- Hollow link between two motorised swivels of a robot arm. Datum: centre of the first seam, z along its axis.
- The second axis runs along x at z = 83; its seam is at x = 114.
- First seam: a driven flange, 62 across, stands 8 into the link. It has six M4 threads and a 4 mm dowel on a 36 circle, and leads through its middle. The threads stand every 60° from +x, the dowel at +y. The housing's mouth round it is 80.4 across and, outside the 60 mm gear, free to 6 below the seam.
- Second seam: a drive goes in, flange 80 across, seated 30 inside the seam. Its body behind is 67 across and reaches 104 from the seam. Ten M3 screws on a 74 circle, at 30° steps, with the places at +z and -z left out. The next link's spigot, 75 across, turns 5 deep in the mouth, and its lip seal runs on the bore.
- Neighbouring skins: 86 across.
- Up to 70 N m about either axis.
- Screws and plugs must be reachable when assembled; dust stays out.
- 100 a year; no tool over €10,000.

A closed right-angle bend can't be hollowed by a cutter, and a die would cost too much for 100 a year. The link is sand cast in A356 round one core, then machined at both ends.

The skin is a pipe bend 86 mm across, with 4.5 mm walls. At the first seam a 5 mm web sits on the driven flange. Six M4 screws of class 10.9 at 5.8 kN grip it by friction with 6 × 5,800 × 0.15 × 0.018 = 94 N m, over the 70 asked. A 75 mm spigot reaches into the neighbour's mouth and leaves 2.7 mm for a lip seal.

At the second seam the mouth is bored to 80.4 mm, which leaves 2.8 mm of skin. The drive bolts to an 11 mm ledge deeper in, so the thin mouth carries no load from it.

An oval opening of 76 × 48 mm across the bend faces the web's screws and the drive's plugs. Its flat rim has two M3 threads for a cover.

CAD program (FreeCAD, mm):

```python
"""Wrist."""

import math
import FreeCAD as App
import Part
from FreeCAD import Vector

PITCH = {2.5: 0.45, 3: 0.5, 4: 0.7, 5: 0.8, 6: 1, 8: 1.25, 10: 1.5}
TAP_DRILL = {2.5: 2.05, 3: 2.5, 4: 3.3, 5: 4.2, 6: 5, 8: 6.8, 10: 8.5}
CLEAR = {2.5: 2.9, 3: 3.4, 4: 4.5, 5: 5.5, 6: 6.6, 8: 9, 10: 11}
COUNTERBORE = {2.5: 5.5, 3: 6.5, 4: 8, 5: 9.5, 6: 11, 8: 14, 10: 18}
LEAD_IN = 0.5

# The small drive, which both ends of the link fit
ring_d = 80  # crossed roller bearing and housing flange
mount_pcd = 74
mount_screw = 3
spline_d = 60
spline_h = 9
race_h = 12
hat_h = 3  # the flexspline, where it is screwed on
flange_h = 6
barrel_d = 67  # pilot in the link
out_h = 8
link_pcd = 36
link_screws = 6
link_screw = 4
web_h = 5
web_bore = 28
ledge_h = 11
dowel = 4

out_d = spline_d + 2
mouth_d = ring_d + 0.4
spigot_d = ring_d - 5
z_seat = -spline_h - race_h - hat_h - flange_h
z_web = out_h + web_h

RING_HOLES = 12  # on a hat-type unit, two hold the reducer to its housing, and ten the drive in its link
SEAM = 0.5  # each link stands back so far from the seam
SPIGOT_H = 5

# The link is a cast pipe bend. It starts at its seam along +z, turns at the height `rise`, and ends at x = `reach`.
rise = 83
reach = 114
r_in = 43
r_bend = 43
r_out = 43
full = 0.68  # how square the outer bend is; 0.55 is a circle
wall = 4.5
cover_level = 8  # over the corner
cover_length, cover_width = 38, 24  # half length and half width of the opening
cover_screw_y = 30  # screws from the middle
cover_shift = 5.5  # the opening's shift toward the far end
cover_angle = 45  # between the cover's face and the near seam

CREASE = 8  # radius inside each bend
WEB_STOCK = 2  # the cast web is so much thicker than its faced ring
CORE_R = 4
COVER_LEDGE = 5
COVER_SCREW = 3


def polar(r, angle):
    return r * math.cos(math.radians(angle)), r * math.sin(math.radians(angle))


def circle_of(pcd, count, start=0):
    return [polar(pcd / 2, start + 360 * k / count) for k in range(count)]


def offset(on, d):
    """The same plane, moved along its normal."""
    return on * App.Placement(Vector(0, 0, d), App.Rotation())


def chamfered(profile):
    """(diameter, z) corners as points of a half section; a third value breaks that corner."""
    points = [Vector(p[0] / 2, 0, p[1]) for p in profile]
    out = []
    for k, (corner, p) in enumerate(zip(profile, points)):
        if len(corner) > 2:
            for q in (points[k - 1], points[(k + 1) % len(points)]):
                way = q - p
                out.append(p + way * (corner[2] / way.Length))
        else:
            out.append(p)
    return out


def turned(profile, on=App.Placement()):
    """Revolves a half section about the normal of a plane."""
    points = chamfered(profile)
    section = Part.Face(Part.makePolygon(points + [points[0]]))
    solid = section.revolve(Vector(0, 0, 0), Vector(0, 0, 1), 360)
    return solid.transformed(on.toMatrix())


def rods(spots, d, low, high, on=App.Placement()):
    axis = on.Rotation.multVec(Vector(0, 0, 1))
    return [Part.makeCylinder(d / 2, high - low, on.multVec(Vector(x, y, low)), axis) for x, y in spots]


def drilled_depth(size, thread):
    return thread + 2 * PITCH[size]


def tapped(shape, spots, size, thread, on):
    """Blind tapped holes into the face that the plane lies on."""
    shape = shape.cut(rods(spots, size, -thread, 1, on))
    return shape.cut(rods(spots, TAP_DRILL[size], -drilled_depth(size, thread), 0, on))


def bezier_face(poles, weights):
    surface = Part.BezierSurface()
    surface.increase(len(poles) - 1, len(poles[0]) - 1)
    for i, (row, weight) in enumerate(zip(poles, weights), 1):
        for j, pole in enumerate(row, 1):
            surface.setPole(i, j, pole, weight)
    return surface.toShape()


def pipe_bend(inset=0, start=SEAM, past=-SEAM):
    """The skin of a link, or what lies `inset` inside it: two straights and a bend, each of four quarter surfaces."""
    r0, r1, r2 = r_in - inset, r_bend - inset, r_out - inset
    z0, x1, x2 = rise - r_bend - CREASE, r_in + CREASE, reach + past

    def rail(u, v):
        x, z = r0 * u, rise - r1 * u
        return [Vector(x, r0 * v, start), Vector(x, r0 * v, z0), Vector(x, r0 * v, z0 + full * (z - z0)),
                Vector(x1 - full * (x1 - x), r1 * v, z), Vector(x1, r1 * v, z), Vector(x2, r2 * v, rise - r2 * u)]

    square = [(1, 0), (1, 1), (0, 1), (-1, 1), (-1, 0), (-1, -1), (0, -1), (1, -1), (1, 0)]
    faces = [bezier_face([rail(*c)[a:b] for c in square[k:k + 3]], (1, math.sqrt(0.5), 1))
             for k in (0, 2, 4, 6) for a, b in ((0, 2), (1, 5), (4, 6))]
    edges = [e for f in faces for e in f.Edges]
    near = [e for e in edges if abs(e.CenterOfMass.z - start) < 1e-6]
    far = [e for e in edges if abs(e.CenterOfMass.x - x2) < 1e-6]
    rims = [Part.Face(Part.Wire(rim)) for rim in (near, far)]
    skin = Part.makeCompound(faces + rims)
    skin.sewShape()
    return Part.makeSolid(skin.Shells[0])


# The seam at the far end, looking out; its x points to the inside of the bend.
far_end = App.Placement(Vector(reach, 0, rise), App.Rotation(Vector(0, 1, 0), 90))
cover_plane = offset(App.Placement(Vector(0, 0, rise), App.Rotation(Vector(0, 1, 0), -cover_angle)), cover_level)
cover_spots = [(0, -cover_screw_y), (0, cover_screw_y)]


def above(on):
    """Everything over a plane."""
    return Part.makeBox(400, 400, 200, Vector(-200, -200, 0)).transformed(on.toMatrix())


def opening(low, high):
    """The oval under a cover, through which a driver reaches the link's screws, and a hand the plugs."""
    length, width = cover_length, cover_width
    chord = math.hypot(length, width)
    nose = chord * (chord - length + width) / (2 * length)  # radius at the ends of a four-centre oval
    x, y = length - nose + nose * width / chord, nose * length / chord
    points = [(x, -y), (length, 0), (x, y), (0, width), (-x, y), (-length, 0), (-x, -y), (0, -width), (x, -y)]
    points = [Vector(cover_shift + u, v, low) for u, v in points]
    oval = Part.Wire([Part.Arc(*points[k:k + 3]).toShape() for k in (0, 2, 4, 6)])
    return Part.Face(oval).extrude(Vector(0, 0, high - low)).transformed(cover_plane.toMatrix())


def room():
    """The cored inside of a link."""
    # How far the cored room stays from the near and the far seam
    near, far = z_web + WEB_STOCK, ledge_h - z_seat
    inside = pipe_bend(wall, near, -far).cut(above(offset(cover_plane, -COVER_LEDGE)))
    flats = [e for f in inside.Faces if isinstance(f.Surface, Part.Plane) for e in f.Edges]
    return inside.makeFillet(CORE_R, flats)


def cut_seat(shape, on):
    """The seat of a cartridge: mouth, shoulder with its tapped holes, and pilot bore."""
    deep = z_seat - ledge_h - 1
    shape = shape.cut(turned([(0, 1), (mouth_d + 3, 1), (mouth_d + 2 * LEAD_IN, -SEAM), (mouth_d, -SEAM - LEAD_IN),
                              (mouth_d, z_seat), (barrel_d, z_seat, LEAD_IN), (barrel_d, deep), (0, deep)], on))
    mount_spots = [spot for k, spot in enumerate(circle_of(mount_pcd, RING_HOLES)) if k % (RING_HOLES // 2)]
    # The ledge's thickness at the screws, where the cored room has its rounded corner
    seat_thread = ledge_h + 1
    return tapped(shape, mount_spots, mount_screw, seat_thread + 2 * PITCH[mount_screw], offset(on, z_seat))


def cut_web(shape):
    """Spigot, recess, faced web and holes at the near end of a cast link."""
    shape = shape.fuse(turned([(0, -SPIGOT_H), (spigot_d, -SPIGOT_H, LEAD_IN), (spigot_d, 1), (0, 1)]))
    top = z_web + WEB_STOCK + 1
    faced = link_pcd + COUNTERBORE[link_screw] + 1
    shape = shape.cut(turned([(0, -SPIGOT_H), (out_d + 2 * LEAD_IN, -SPIGOT_H), (out_d, LEAD_IN - SPIGOT_H),
                              (out_d, out_h), (web_bore, out_h), (web_bore, z_web),
                              (faced, z_web), (faced, top), (0, top)]))
    shape = shape.cut(rods(circle_of(link_pcd, link_screws), CLEAR[link_screw], 0, top))
    return shape.cut(rods([polar(link_pcd / 2, 90)], dowel, 0, top))


# Skin, cored room, cover face and the machined ends
wrist = pipe_bend().cut(room())
wrist = wrist.cut(above(cover_plane))
wrist = wrist.cut(opening(-COVER_LEDGE - 1, 1))
wrist = tapped(wrist, cover_spots, COVER_SCREW, COVER_LEDGE + 2, cover_plane)
wrist = cut_web(wrist)
wrist = cut_seat(wrist, far_end)

result = wrist
Part.show(result)
```
